The encoder at the back of a small servo motor needs a splash-proof cover (IP44) that withstands about 92 C; 30,000 are made a year, in moulds with one slide at most. From the rear bracket's face and the shaft's axis (x across, y up), the bracket is 40.6 mm square, its corners rounded to 3.3 mm at the two screw heads and 9.3 mm at the others, with M2.5 threads at (-17, 11), (17, -11), (-11, -17) and (11, 17), and 5.5 mm screw heads, 3 mm high, at (-16.3, 16.3) and (16.3, -16.3); a 36.5 mm round board, notched to 3.7 mm radius round the four threads, ends at 15.5 mm, and its wires loop up to 23 mm. A 2 mm rubber gasket, 40.4 mm square outside, seals the edge and wants a 20 percent squeeze, 5 x 0.5 mm nylon washers seal under the cover screws' heads, which are 5 mm wide and 2.1 mm high, a cable boss with a 22 x 20 mm base and a bush with a 9 mm neck sits on top at x -6, 18.6 mm back, and the cover may reach 44 mm back and 25 mm to each side of the axis.

The board sets the width. A 42 mm square with 2.2 mm walls leaves about 0.4 mm round it, and 32 mm of reach gives the wires room to loop. Glass-filled PBT V0 takes the heat and resists flame.

Four columns carry the screws past the board's notches. Their feet reach the bracket, while the gasket's rebate stops 1.6 mm above it. The screws therefore clamp solid plastic, and the gasket is always squeezed from 2 to 1.6 mm. Round clearances at the rim admit the two screw heads.

The cover screws sit in notches and corner steps cut into the back, so no head stands out. Their long holes are cored from both ends and meet at a 2.7 mm waist, which keeps the core pins short. The holes open inside the gasket, so the nylon washers under the heads must keep the water out.

The mould parts at the rim, with 0.6 degrees of draft on the walls. Its one slide forms the flat seat for the cable boss, 20.5 mm above the axis, and the 9 mm hole for the bush.

CAD program (CadQuery, mm):

```python
"""Encoder cover. z runs back from the motor's front flange; the rear bracket's face is at z = 56."""

import math
import cadquery as cq

SIZE = 40
PCD = 46
TIE_ANGLES = (135, 315)
DRAFT = 1
LONG_DRAFT = 0.6
FRAME_R = 3
REAR_END = 56
REAR_R = 9
COVER_W, COVER_Z, COVER_END, COVER_WALL, COVER_EDGE = 42, 56.8, 88, 2.2, 2
COVER_SCREWS = [(-17, 11), (17, -11), (-11, -17), (11, 17)]
COVER_HOLE, COVER_WAIST, COLUMN_D, TIE_ROOM = 2.7, 71, 5.2, 5.9
NOTCH_W, NOTCH_Z, STEP_Z = 7, 84.5, 77.5
LONG_SEAT, LONG_BORE, FOOT_INSET = 82.2, 5.4, 1.3  # the long screws are sunk; each column has a foot on the bracket
GASKET_W = 40.4
GASKET_SEAT = 57.6
BOSS_X = -6
BOSS_Z = 74.6
BOSS_W = 21.4
BOSS_L = 19.4
BOSS_SEAT = 20.5
BOSS_EDGE = 1.5
PLINTH = 0.3
BUSH_NECK = 9
CAP_HEADS = {2.5: (4.5, 2.5, 2), 3: (5.5, 3, 2.5)}


def polar(radius, angle):
    return radius * math.cos(math.radians(angle)), radius * math.sin(math.radians(angle))


def level(z):
    return cq.Workplane("XY", origin=(0, 0, z))


def slope(angle):
    return math.tan(math.radians(angle))


TIE_SCREWS = [polar(PCD / 2, a) for a in TIE_ANGLES]


def rounded_polygon(points):
    """A face through (x, y, corner radius)."""
    corners = [p[:2] for p in points]
    face = cq.Sketch().polygon(corners + corners[:1])
    for x, y, radius in points:
        if radius:
            face = face.vertices(cq.NearestToPointSelector((x, y, 0))).fillet(radius).reset()
    return face


def body_outline(width):
    """The rear bracket's outline, or one parallel to it: full corners at the tie screws, rounder ones at the other two."""
    h, grown = width / 2, (width - SIZE) / 2
    return rounded_polygon([(h, h, REAR_R + grown), (-h, h, FRAME_R + grown), (-h, -h, REAR_R + grown), (h, -h, FRAME_R + grown)])


def cover_notches(grown=0.0):
    """The two notches and the two corner steps in which the cover's screw heads lie, as (face, z of the floor); grown, their backs."""
    (nx, ny), _, (sx, _), _ = COVER_SCREWS
    r, far = NOTCH_W / 2 + grown, -COVER_W
    step_y = -(SIZE / 2 - REAR_R) + grown
    notch = [(far, ny - r, 0), (nx + r, ny - r, r - 0.5), (nx + r, ny + r, r - 0.5), (far, ny + r, 0)]
    step = [(far, far, 0), (sx + r, far, 0), (sx + r, step_y, r), (far, step_y, 0)]
    return [(rounded_polygon([(k * x, k * y, c) for x, y, c in points]), z - grown)
            for points, z in ((notch, LONG_SEAT if grown else NOTCH_Z), (step, STEP_Z)) for k in (1, -1)]


def cover_room():
    """The hollow of the cover, between its walls, columns and the backs of its notches."""
    deep = COVER_END - COVER_WALL - GASKET_SEAT
    room = level(GASKET_SEAT).placeSketch(body_outline(COVER_W - 2 * COVER_WALL)).extrude(deep, taper=LONG_DRAFT)
    for face, z in cover_notches(COVER_WALL - 0.2):
        room = room.cut(level(z).placeSketch(face).extrude(COVER_END - z, taper=-DRAFT))
    column = cq.Solid.makeCone(COLUMN_D / 2, COLUMN_D / 2 + deep * slope(LONG_DRAFT), deep)
    room = room.cut(level(GASKET_SEAT).pushPoints(COVER_SCREWS).eachpoint(lambda loc: column.moved(loc), True))
    return room.union(level(COVER_Z).pushPoints(TIE_SCREWS).circle(TIE_ROOM / 2).extrude(CAP_HEADS[3][1]))


BOSS_PLANE = cq.Plane(origin=(BOSS_X, BOSS_SEAT, BOSS_Z), xDir=(1, 0, 0), normal=(0, 1, 0))


def boss_seat(depth, play=0.1):
    return (
        cq.Workplane(BOSS_PLANE)
        .rect(BOSS_W + 2 * (PLINTH + play), BOSS_L + 2 * (PLINTH + play))
        .extrude(depth)
        .edges("|Y")
        .fillet(BOSS_EDGE + PLINTH + play)
    )


cover = (
    level(COVER_Z)
    .placeSketch(body_outline(COVER_W))
    .extrude(COVER_END - COVER_Z, taper=LONG_DRAFT)
    .faces(">Z")
    .edges()
    .fillet(COVER_EDGE)
)
for face, z in cover_notches():
    cover = cover.cut(level(z).placeSketch(face).extrude(COVER_END - z + 1, taper=-DRAFT))
cover = cover.cut(cover_room())

waist, flare = COVER_HOLE / 2, (COVER_WAIST - COVER_Z) * slope(LONG_DRAFT)
# a core pin from each end
pin = (
    cq.Workplane("XZ")
    .polyline([(0, COVER_Z), (waist + flare, COVER_Z), (waist + flare, GASKET_SEAT), (waist, COVER_WAIST),
               (waist + flare, 2 * COVER_WAIST - COVER_Z), (0, 2 * COVER_WAIST - COVER_Z)])
    .close()
    .revolve(360, (0, 0, 0), (0, 1, 0))
    .val()
)
cover = cover.cut(cq.Workplane("XY").pushPoints(COVER_SCREWS).eachpoint(lambda loc: pin.moved(loc), True))
cover = cover.cut(level(LONG_SEAT).pushPoints(COVER_SCREWS[:2]).circle(LONG_BORE / 2).extrude(NOTCH_Z - LONG_SEAT))
cover = cover.cut(level(COVER_Z).placeSketch(body_outline(GASKET_W)).extrude(GASKET_SEAT - COVER_Z))

foot = GASKET_SEAT - REAR_END
feet = (
    level(REAR_END)
    .placeSketch(body_outline(COVER_W - 2 * (COVER_WALL + FOOT_INSET)))
    .extrude(foot)
    .intersect(level(REAR_END).pushPoints(COVER_SCREWS).circle(COLUMN_D / 2).extrude(foot))
    .cut(level(REAR_END).pushPoints(COVER_SCREWS).circle(waist + flare).extrude(foot))
    .cut(level(REAR_END).pushPoints(TIE_SCREWS).circle(TIE_ROOM / 2).extrude(foot))
)
cover = cover.union(feet)

cover = cover.cut(boss_seat(2))
cover = cover.cut(cq.Workplane(BOSS_PLANE).circle(BUSH_NECK / 2).extrude(COVER_WALL, both=True))

result = cover
```
